Two rear castors of a 55 kg hospital robot share one beam that rocks 3.5 degrees each way, so that both stay on an uneven floor. Measured from the pivot axis, which runs fore and aft, each castor swivels 161 mm to the side on a 5 mm steel plate; the plates lie on the beam 17 mm above the axis and have M6 threads at 21 and 85 mm. The beam turns on a 12 mm shoulder screw in two flanged bushes, 14 mm outside with 1 mm flanges, between fork cheeks 42.5 mm apart. Castor wheels turned inward reach to 98 mm from the axis, and cables pass 27 mm below it. Each castor carries 100 N, or 300 N in a shock, up to 186 mm out. The robot is used indoors, and 150 beams are needed a year.

A straight beam with all its holes square to its faces needs no milling. I saw it from 40 x 30 mm flat bar in 6061-T6 and drill it in a jig.

- **Width 40 mm:** with two 1 mm flanges it fills 42 of the fork's 42.5 mm.
- **Length 190 mm:** it ends 95 mm from the pivot, inside the reach of the castor wheels, and still supports the plates past their outer screws at 85.
- **Height 30 mm:** from 17 above the axis to 13 below. Screw heads under it stay clear of the cables at full swing.
- **Pivot:** one 14 mm bore is reamed right through in a single pass, so both bushes line up. Both ends have a lead-in.
- **Strength:** the weakest section is at this bore, with 10 mm left above and 6 below. A 300 N shock at 186 mm gives 56 N m and about 12 MPa.

Four 6.6 mm holes let the M6 screws pass up into the plates.

The model, in OpenSCAD:

```openscad
// Rear rocker. About its pivot, y along it. A nose plate lies on each end.

$fn = 96;
eps = 0.01;

SIDES = [-1, 1];
LEAD_IN = 0.5;
CLEAR_6 = 6.6;

ARM_X = 141;
ARM_W = 40;
ARM_H = 34;
ARM_MID = ARM_X + ARM_W / 2;
BUSH_D = 14;
NOSE_BOLTS = [-132, -68];
CASTOR_Y = 208;
ROCKER_LONG = 190;
ROCKER_H = 30;

// A hole down through the depth, open at both ends.
module bore(d, depth) {
    translate([0, 0, -depth - eps])
        cylinder(d = d, h = depth + 2 * eps);
}

// A reamed or bored through hole, centred, with a lead-in at each end.
module seat(d, depth) {
    translate([0, 0, depth / 2])
        bore(d, depth);
    for (end = [0, 1])
        mirror([0, 0, end])
            translate([0, 0, depth / 2 - LEAD_IN])
                cylinder(r1 = d / 2, r2 = d / 2 + LEAD_IN + eps, h = LEAD_IN + eps);
}

difference() {
    translate([-ROCKER_LONG / 2, -ARM_W / 2, ARM_H / 2 - ROCKER_H])
        cube([ROCKER_LONG, ARM_W, ROCKER_H]);

    for (side = SIDES, y = NOSE_BOLTS)
        translate([side * (ARM_MID - CASTOR_Y - y), 0, ARM_H / 2])
            bore(CLEAR_6, ROCKER_H);

    rotate([90, 0, 0])
        seat(BUSH_D, ARM_W);
}
```
